- A ceiling inside the cover of a hot-air tunnel for circuit boards. It carries the cover's insulation and shields it from the air below.
- All heights are from the boards' underside.
- The cover is 710 mm long, of 1.5 mm stainless steel. Its side walls stand 591 mm apart inside and are upright from 95 to 165; above that they slope inward.
- The insulation is a loose fibre board, 710 x 591 x 20 mm, about 2.5 kg. It must lie flat.
- Plates close the cover's ends from height 120 up. They are welded on last: the walls' lower edges turn inward 16 mm, so the liner and the insulation slide in from an end.
- Boards 1.6 mm thick pass below with parts up to 90 mm tall.
- Air at up to about 200 °C blows against it, with flux vapour.
- The cover is lifted off by hand, so weight counts.
- Needed: 120 a year.

The insulation is as wide as the cover, so it has to lie where the walls are still upright, below height 165. I put the liner's top at 143. The 20 mm board then ends at 163, just under the slope.

Fibre board sheds dust and soaks up flux, so the liner is a closed sheet over the full 710 x 591 mm. It is stainless 304, laser-cut and folded, and left bare because of the heat.

Both long edges turn down 15 mm. They give flat strips to spot-weld to the cover's walls, within reach from the open underside. Turned up, they would take room from the insulation. They end at 128, hidden behind the end plates.

The sheet is 1 mm, about 3.5 kg, to keep the cover light. With 2.5 kg of insulation, and if its edges only hinged, it would sag 5qL⁴/384EI = 13 mm. That still leaves 37 mm above the tallest parts, so ribs are not worth adding.

CAD program (OpenSCAD, mm):

```openscad
// Tunnel liner. Its top face is z = 0, which lies 143 above the boards' underside.

$fn = 96;

THIN = 1.5;
COVER_HALF = 297;
TUNNEL_US = [650, 1360];

half = COVER_HALF - THIN;
t = 1;        // sheet thickness and inner bend radius
flange = 15;  // height of the folded sides
eps = 0.01;

// An upright outline with its two top corners rounded.
module arch(half, bottom, top, r) {
    hull() {
        for (x = [-1, 1] * (half - r))
            translate([x, top - r]) circle(r);
        translate([-half, bottom]) square([2 * half, t]);
    }
}

// Section of the folded sheet, open at the bottom.
module folded() {
    difference() {
        arch(half, -flange, 0, 2 * t);
        arch(half - t, -flange - eps, -t, t);
    }
}

module ceiling() {
    rotate([90, 0, 90])
        linear_extrude(height = TUNNEL_US[1] - TUNNEL_US[0], center = true)
            folded();
}

ceiling();
```
